- Guides a cable chain along the floor of a machine bed and holds the chain's fixed end.
- Datum: the chain's centre line, halfway along this length, on the floor sheets.
- Similar lengths butt against it at y −720 and +720.
- Chain: 150 wide, 54 high. Its fixed end has ears 186 wide and M6 screws at x ±85, y −260 and −220, which go on into the bed.
- One more pair of M6 threads in the bed: x ±85, y +700.
- A cable duct, 136 wide and 50 high, lies in it up to y −295.
- Room: the floor has raised ribs from 103 out on both sides. A guard on the moving carriage passes 109 to the right, reaching down to 51 above the floor.
- The chain rolls in and out at 1.2 m/s and pulls less than 100 N.
- Indoors, dusty. 40 a year.

The width is squeezed from both sides: the chain's ears need 186 inside, and the ribs in the floor allow 206 outside. A folded U of 2 mm DC01, 196 over the outside, leaves 3 beside each ear and 5 to the ribs. Its right side also stays 11 clear of the passing guard.

The sides are 75 high. The chain's top lies at 56, so a link that comes down crooked is still caught by 19 of wall.

The bends have an inner radius of 2, which ends just short of the ears, so these sit flat. Two folds and six laser-cut holes of 6.6 are all the work.

Four of those holes are shared: the screws of the chain's end pass through the tray into the bed, so the pull doesn't load the thin sheet. The last pair holds the other end down. The length is 1,440, from joint to joint.

The model, in OpenSCAD:

```openscad
// Middle tray.

$fn = 96;

BED_L = 5320;
MID = BED_L / 2;
STATION_PITCH = 960;
STATIONS = [for (k = [0:5]) MID + (k - 2.5) * STATION_PITCH];
SHEET_SCREW = 20;
TRAY_SCREW = 85;  // to each side of the chain's centre line
TRAY_W = 196;
TRAY_H = 75;
TRAY_T = 2;
TRAY = [MID, STATIONS[4]];  // under the chain's lower run, counted from the bed's end; the second of three lengths
TRAY_ROWS = [for (y = STATIONS, s = [-1, 1]) y + s * SHEET_SCREW];
CLEAR_M6 = 6.6;
SIDES = [1, -1];
eps = 0.01;

// A folded U along y, open upward.
module channel(w, h, t, r, length) {
    rise = h + 2 * (r + t);
    core = [w - 2 * (r + t), rise - 2 * (r + t)];
    rotate([90, 0, 0])
        linear_extrude(length, center = true)
            difference() {
                translate([0, rise / 2]) difference() {
                    offset(r = r + t) square(core, center = true);
                    offset(r = r) square(core, center = true);
                }
                translate([-w / 2 - 1, h]) square([w + 2, rise]);
            }
}

module tray_holes(start, end) {
    for (y = TRAY_ROWS, s = SIDES)
        if (start < y && y < end)
            translate([s * TRAY_SCREW, y - (start + end) / 2, -eps])
                cylinder(d = CLEAR_M6, h = TRAY_T + 2 * eps);
}

module tray(start, end) {
    difference() {
        channel(TRAY_W, TRAY_H, TRAY_T, TRAY_T, end - start);
        tray_holes(start, end);
    }
}

tray(TRAY[0], TRAY[1]);
```
